Glass is snapped over a wooden bar that rises across a cutting table. The bar needs a stiff back that two air cylinders can lift.

Requirements, with x along the bar from its middle:
- The bar is 40 wide, 20 thick and 2,076 long; its underside is 40 mm above the tops of the piston rods.
- The rods are 20 mm thick, at x -700 and 700, each with an M10 thread in its end. They lift 10 mm with 1.7 kN each.
- Frame tubes on both sides leave a channel 50 mm wide, and rails close it at x -1,008 and 1,008.
- Once the table stands, only its top is open, so everything must be fastened from above.
- The bar wears and must be replaceable.
- Its middle should lag its lifting points by no more than 3 mm at full thrust.
- 60 a year.

Rod tops and bar are 40 mm apart, and the channel is 50 wide. A 40 x 40 x 4 hollow section in S235 fills the height and leaves 5 mm on each side. Sawn to 2,000 mm, it stays 8 mm clear of the rails.

If the glass resists evenly, the thrust is 1.7 N/mm. Between the rods that gives 340 N m on 5.8 cm³, or 59 MPa, and about 2.7 mm of sag.

Fastening from above settles the holes. Over each rod the lower wall has an 11 mm hole for an M10 screw, and the upper wall an 18 mm hole that lets its 16 mm head through. The bar then covers both.

Four M4 threads in the upper wall, at 300 and 900 each side of the middle, hold the bar, so a worn one comes off with four screws.

CAD program (build123d, mm):

```python
"""Cross carrier."""

from build123d import *

UP, DOWN, FRONT, BACK, FAR, NEAR = (Vector(v) for v in ((0, 0, 1), (0, 0, -1), (1, 0, 0), (-1, 0, 0), (0, 1, 0), (0, -1, 0)))
CLEAR = {4: 4.5, 5: 5.5, 6: 6.6, 8: 9, 10: 11, 16: 17.5}  # clearance holes, ISO 273
CARRIER = (40, 40, 4)
CROSS_LIFTS = (-700, 700)
CROSS_SCREWS = (-900, -300, 300, 900)


def section(w, h, wall, x=0):
    """Cold-formed hollow section across x."""
    with BuildSketch(Plane.YZ.offset(x)) as s:
        RectangleRounded(w, h, 1.5 * wall)
        RectangleRounded(w - 2 * wall, h - 2 * wall, 0.5 * wall, mode=Mode.SUBTRACT)
    return s.sketch


def holes(d, depth, way, points):
    with Locations(*[Plane(p, z_dir=way) for p in points]):
        Cylinder(d / 2, depth, align=(Align.CENTER, Align.CENTER, Align.MIN), mode=Mode.SUBTRACT)


length = 2000
lifts = CROSS_LIFTS
screws = CROSS_SCREWS

with BuildPart() as p:
    extrude(section(*CARRIER), amount=length / 2, both=True)
    holes(CLEAR[10], CARRIER[2], UP, [(x, 0, -CARRIER[1] / 2) for x in lifts])
    holes(18, CARRIER[2], DOWN, [(x, 0, CARRIER[1] / 2) for x in lifts])
    holes(4, CARRIER[2], DOWN, [(x, 0, CARRIER[1] / 2) for x in screws])

result = p.part
```
